A servo under each wing of a small aircraft moves an elevon through a straight link. Specify the rod between the link's two bought clevises.

- Distance between the clevis pins at neutral: 106 mm.
- Each clevis reaches 18 mm from its pin and is tapped M2 from 9 to 18 mm.
- Lock nuts: M2, 1.6 mm thick, one at each clevis.
- The length must be adjustable when the elevon is set to neutral.
- Load: the servo stalls at 0.6 N m on a 22 mm arm, so 27 N, pushing or pulling.
- It hangs in the open air under the wing, in dew and dust.
- Two in each aircraft, 80 a year.

Pushing is the harder case, since a thin rod buckles long before it is crushed. For 2 mm steel between pins 106 mm apart, π² x 193,000 x 0.785 / 106² gives 133 N, nearly five times the servo's 27 N. The diameter also suits the M2 clevises without turning the ends down.

The rod is 82 mm long, so each end stops 12 mm from its pin. That puts 6 mm of thread in the clevis and leaves 3 mm of free thread ahead of it for shortening the link. Each end is threaded for 10 mm: 6 in the clevis, 1.6 under the lock nut and the rest for adjustment.

Stainless steel 304 needs no coating in dew. The rod is cut from straightened wire and threaded at both ends, with no bends that would spring under load.

The part in FreeCAD (millimetres):

```python
"""Elevon pushrod."""

import FreeCAD as App
import Part
from FreeCAD import Vector

KINK_X = 570
ELEVON_RIG = 4.5
HINGE_Y = 878
HINGE_SWEEP = 6
HORN_AT = 192
HORN_DROP = 26
SERVO_AHEAD, SERVO_ARM = 104, 22
CLEVIS_REACH = 11
ROD_D = 2

HINGE = App.Placement(Vector(KINK_X, HINGE_Y, 0), App.Rotation(Vector(0, 0, 1), HINGE_SWEEP))
LINKAGE = HINGE * App.Placement(Vector(HORN_AT, 0, 0), App.Rotation())
RIGGED = HINGE * App.Placement(Vector(0, 0, 0), App.Rotation(Vector(1, 0, 0), ELEVON_RIG))
ARM_PIN = LINKAGE.multVec(Vector(0, -SERVO_AHEAD, -SERVO_ARM))
HORN_PIN = LINKAGE.Base - RIGGED.Rotation.multVec(Vector(0, 0, 1)) * HORN_DROP
ELEVON_ROD = round((HORN_PIN - ARM_PIN).Length) - 2 * CLEVIS_REACH - 2
d = ROD_D
length = ELEVON_ROD

result = Part.makeCylinder(d / 2, length, Vector(0, 0, -length / 2))
Part.show(result)
```
